When a robot's shoulder overruns its range, a soft block on the lower arm meets a cast stop on the frame. Two blocks serve the two ends of travel.

Datum: the centre of the block's flat seat on the arm. Two M6 threads lie on the arm's length direction, 36 mm apart. Steel sleeves, 10 mm outside and 13 mm long, go round the screws, under 12 mm washers and cap heads 6 mm high. A cast wall 14 mm to one side backs the block. The frame's stop arrives from the other side, about 14 mm from the centre. It covers at least from 37 mm on the shoulder's side to 14 mm on the other, and begins 5 mm above the seat.

At full motor torque the push reaches 18 kN. Oil mist is normal. Allow for 3,000 a year.

The push comes from the side, so the block is held between stop and wall, and until it is squeezed by 8 mm its screws only keep it in place. It is compression-moulded in nitrile, which stands the oil.

It is 28 mm wide at its foot, to fill the space up to the wall, 62 mm long and 26 mm high, with 1° of draft. The stop covers about 45 x 21 mm of its side. At 18 kN that is some 19 MPa, more than rubber should take often. Squeezed by 8 mm, even nitrile of 80 Shore A bears only about 4 MPa; the stop then strikes the washers and heads, and bends or breaks the M6 screws. I accept that the block is replaced after a powered crash, and its screws, sleeves and washers with it; how far it squeezes must be tested.

The sleeves stop the screws from crushing the rubber. Above them, 13 mm holes let washers and heads sink in. With a 1.6 mm washer a head ends 20.6 mm above the seat, 5.4 mm below the top of the block.

The model, in build123d:

```python
"""Shoulder damper."""

import math
from types import SimpleNamespace as Sizes
from build123d import *

def oblong(u0, u1, v0, v1, r=0):
    return [(u0, v0, r), (u1, v0, r), (u1, v1, r), (u0, v1, r)]


DRAFT = 1.5
DAMPER_2 = Sizes(width=28, length=62, height=26, x=54, z=172, seat=-111, holes=36, notch=0)
DAMPER_SLEEVE = Sizes(d=10, length=13, washer=1.6)


def level(axis, at):
    """The sketch plane across an axis."""
    return {"X": Plane.YZ.offset(at), "Y": Plane.XZ.offset(-at), "Z": Plane.XY.offset(at)}[axis[-1]]


def point(axis, spot, at):
    return level(axis, at).from_local_coords(tuple(spot))


def bends(corners, inset=0, least=1):
    """Start, middle and end of each rounded corner of an outline, which is first moved inward by inset."""
    spots = [Vector(c[0], c[1]) for c in corners]
    way = math.copysign(1, sum(a.cross(b).Z for a, b in zip(spots, spots[1:] + spots[:1])))
    out = []
    for k, p in enumerate(spots):
        a, b = (p - spots[k - 1]).normalized(), (spots[(k + 1) % len(spots)] - p).normalized()
        half = math.atan2(a.cross(b).Z, a.dot(b)) / 2 * way
        inward = Vector(0, 0, way).cross(a + b).normalized()
        p, r = p + inward * (inset / math.cos(half)), (*corners[k], 0)[2]
        r = r and max(r - math.copysign(1, half) * inset, least)
        reach = r * abs(math.tan(half))
        out.append((p - a * reach, p + inward * math.copysign(r / math.cos(half) - r, half), p + b * reach))
    return out


def outline(corners, inset=0):
    arcs, edges = bends(corners, inset), []
    for (start, middle, end), following in zip(arcs, arcs[1:] + arcs[:1]):
        if (end - start).length > 1e-6:
            edges.append(Edge.make_three_point_arc(start, middle, end))
        if (following[0] - end).length > 1e-6:
            edges.append(Edge.make_line(end, following[0]))
    return Wire(edges)


def sketch(axis, at, corners, inset=0):
    return level(axis, at) * Face(outline(corners, inset))


def half_section(profile):
    """The sketch of a round piece about Z, from corners (r, z)."""
    return sketch("Y", 0, profile)


def rod(axis, profile, at=(0, 0)):
    """A round body along an axis, from corners (r, place on the axis)."""
    along = point(axis, (0, 0), 1)
    return Plane(point(axis, at, 0), x_dir=(0, 0, -1) if axis[-1] != "Z" else (-1, 0, 0), z_dir=along) * Solid.revolve(half_section(profile), 360, Axis.Z)


def peg(axis, at, d, start, end, draft=0):
    return rod(axis, [(0, start), (d / 2 + abs(end - start) * math.tan(math.radians(draft)), start), (d / 2, end), (0, end)], at)


def stack(axis, layers, edge=0, ruled=True):
    """A loft through layers (place, corners, inset); edge rounds the rim of the last."""
    solid = Solid.make_loft([level(axis, at) * outline(*layer) for at, *layer in layers], ruled)
    along = point(axis, (0, 0), 1)
    rim = [e for e in solid.edges() if all(abs((e @ t).dot(along) - layers[-1][0]) < 1e-4 for t in (0, 0.5, 1))]
    return solid.fillet(edge, rim) if edge else solid


def pad(axis, corners, start, end, edge=0, draft=DRAFT, inset=0):
    """An outline raised from start to end with draft."""
    return stack(axis, [(start, corners, inset), (end, corners, inset + abs(end - start) * math.tan(math.radians(draft)))], edge)


d = DAMPER_2

with BuildPart() as damper:
    add(pad("Z", oblong(-d.width / 2, d.width / 2, -d.length / 2, d.length / 2, 6), 0, d.height, 3, 1))
    for v in (-d.holes / 2, d.holes / 2):
        add([peg("Z", (0, v), DAMPER_SLEEVE.d, DAMPER_SLEEVE.length, 0, 0.5), peg("Z", (0, v), 13, d.height, DAMPER_SLEEVE.length, 1)], mode=Mode.SUBTRACT)
    if d.notch:
        extrude(sketch("X", -d.width, [(-1.5, d.height - d.notch, 1), (1.5, d.height - d.notch, 1), (2.5, d.height + 1), (-2.5, d.height + 1)]), 2 * d.width, mode=Mode.SUBTRACT)

result = damper.part
```
